- Job: close the underside of a mower's nose between its two casters, from the tub forward to under the charging socket.
- Datum: ground under the rear axle; x forward, y left, z up (mm).
- Tub: flat underside at z 105, ending at x 433. 3.5 mm screws from below at (423, ±62) and (366, ±45).
- Charging socket: starts at x 441, underside at z 108.
- Caster mounts: rings of 38 radius round (381, ±106), standing down from the tub.
- Caster wheels sweep below the cover, up to z 80; their arms reach z 90 within 42 of the swivel.
- Load: turf and stones, and at worst half the mower's weight, 72 N, when the nose is set on a kerb.
- Needed: 60,000 a year.

Stones and kerbs strike this part, so it is moulded in polypropylene, which dents rather than cracks.

The base is a 2.5 mm plate flat against the tub. Over the casters it is 128 mm wide, which leaves 4 mm to their rings. Ahead of them it widens to 164 mm and runs on to x 457, under the socket.

A flat plate of this size would flap, so its middle is drawn down into a pan 10 mm deep, with a cross bar 13 mm deep at the front. The lowest face is at z 89.5, which keeps 9.5 mm above the caster wheels. A low rim and short ribs stiffen the rear half, and collars round the four screw heads keep them from being scraped.

Ahead of the tub the pan and the bar are open at the top, and rain runs in past the socket. With no drain it would stand up to 13 mm deep, so the bar's floor, the lowest spot, has two 6 mm drain holes at (444.5, ±50); the pan's floor lies 3 mm higher and empties into the bar.

The model, in CadQuery:

```python
"""Front cover."""

import math
import cadquery as cq

DRAFT = 0.8  # degrees, on moulded walls
TRIM = 2.5  # the cover's wall
MIDDLE = (3.5, 2.8, 3.9, 7.2)
FLOOR_Z = 105
FRONT_COVER_SCREWS_HALF = [(423, 62), (366, 45)]  # the front pair lies under the tub's floor
DRAINS_HALF, DRAIN_D = [(444.5, 50)], 6  # through the bar's floor, the lowest spot


def slope(degrees=DRAFT):
    return math.tan(math.radians(degrees))


def both(half):
    """A left half, and its mirror image."""
    return list(half) + [(p[0], -p[1], *p[2:]) for p in reversed(half) if p[1]]


def oblong(x0, x1, y0, y1, r=0):
    return [(x1, y0, r), (x1, y1, r), (x0, y1, r), (x0, y0, r)]


def outline(corners, z=0, inset=0):
    """A polygon with rounded corners, moved inward by inset."""
    spots = [cq.Vector(c[0], c[1], z) for c in corners]
    hand = math.copysign(1, sum(a.cross(b).z for a, b in zip(spots, spots[1:] + spots[:1])))
    arcs = []
    for k, corner in enumerate(corners):
        a = (spots[k] - spots[k - 1]).normalized()
        b = (spots[(k + 1) % len(spots)] - spots[k]).normalized()
        turn = math.atan2(a.cross(b).z, a.dot(b))
        tip = spots[k] + cq.Vector(0, 0, hand).cross(a + b) * (inset / (1 + a.dot(b)))
        r = max(corner[2] - inset * hand * math.copysign(1, turn), 0.3) if corner[2] else 0
        reach = r * math.tan(abs(turn) / 2)
        middle = tip + (b - a).normalized() * (r / math.cos(turn / 2) - r) if r else None
        arcs.append((tip - a * reach, middle, tip + b * reach))
    edges = []
    for (start, middle, end), following in zip(arcs, arcs[1:] + arcs[:1]):
        if middle is not None:
            edges.append(cq.Edge.makeThreePointArc(start, middle, end))
        edges.append(cq.Edge.makeLine(end, following[0]))
    return cq.Wire.assembleEdges(edges)


def prism(corners, z0, z1, draft=DRAFT, inset=0):
    """The outline at z0, drawn to z1 and narrowing on the way."""
    wires = [outline(corners, z0, inset), outline(corners, z1, inset + abs(z1 - z0) * slope(draft))]
    return cq.Workplane(obj=cq.Solid.makeLoft(wires, True))


def rib(a, b, tip, root, thick=1.4):
    """A rib from a to b in plan, which thickens from its tip to its root."""
    side = cq.Vector(a[1] - b[1], b[0] - a[0], 0).normalized() * (thick / 2)
    corners = [(p[0] + s * side.x, p[1] + s * side.y, 0) for p, s in ((a, -1), (b, -1), (b, 1), (a, 1))]
    return prism(corners, tip, root, -DRAFT)


def rim_round(x, y, tip, root, bore, thick=1.4):
    """A collar round a screw's head, which thickens from its tip to its root."""
    lean = abs(tip - root) * slope()
    return (
        cq.Workplane("XZ")
        .polyline([(bore / 2, tip), (bore / 2 + thick, tip), (bore / 2 + thick + lean, root), (bore / 2 - lean, root)])
        .close()
        .revolve(360, (0, 0, 0), (0, 1, 0))
        .translate((x, y, 0))
    )


plate, rear, side = FLOOR_Z - TRIM, 358, 64
pan, bar = both([(445, 55, 4), (400, 54, 14), (385, 43, 10)]), both([(454, 68, 6), (435, 77, 6)])
cover = (
    cq.Workplane("XY")
    .add(outline(both([(457, 70, 4), (431, 82, 4), (412, side, 8), (rear, side, 6)]), plate))
    .toPending()
    .extrude(TRIM)
    .union(prism(pan, plate, plate - 10, 14))
    .union(prism(bar, plate, plate - 13, 10))
)

# The rim round its rear half, ribs from there to the pan, and collars round the screws
edge = oblong(rear, 440, -side, side, 6)
rim = (
    prism(edge, plate + 1, plate - 3, DRAFT, 0.4)
    .cut(prism(edge, plate + 2, plate - 4, -DRAFT, 2))
    .cut(cq.Workplane("XY").box(38, 160, 20).translate((431, 0, 100)))
)
cover = cover.union(rim)
for y in (-22, 0, 22):
    cover = cover.union(rib((rear + 1, y), (388, y), plate - 2.6, plate + 1))
for s in (1, -1):
    for x, y in ((378, 22), (395, 48)):
        cover = cover.union(rib((x, s * y), (x, s * (side - 1)), plate - 2.6, plate + 1))
for x, y in both(FRONT_COVER_SCREWS_HALF):
    cover = cover.union(rim_round(x, y, plate - 3, plate + 1, 8.4, 1.2))

screws = cq.Workplane("XY", origin=(0, 0, 90)).pushPoints(both(FRONT_COVER_SCREWS_HALF)).circle(MIDDLE[2] / 2).extrude(20)
drains = cq.Workplane("XY", origin=(0, 0, plate - 14)).pushPoints(both(DRAINS_HALF)).circle(DRAIN_D / 2).extrude(4)
cover = (
    cover.cut(prism(pan, FLOOR_Z, plate - 10 + TRIM, 14, 2))
    .cut(prism(bar, FLOOR_Z, plate - 13 + TRIM, 10, 2))
    .cut(screws)
    .cut(drains)
)

result = cover
```
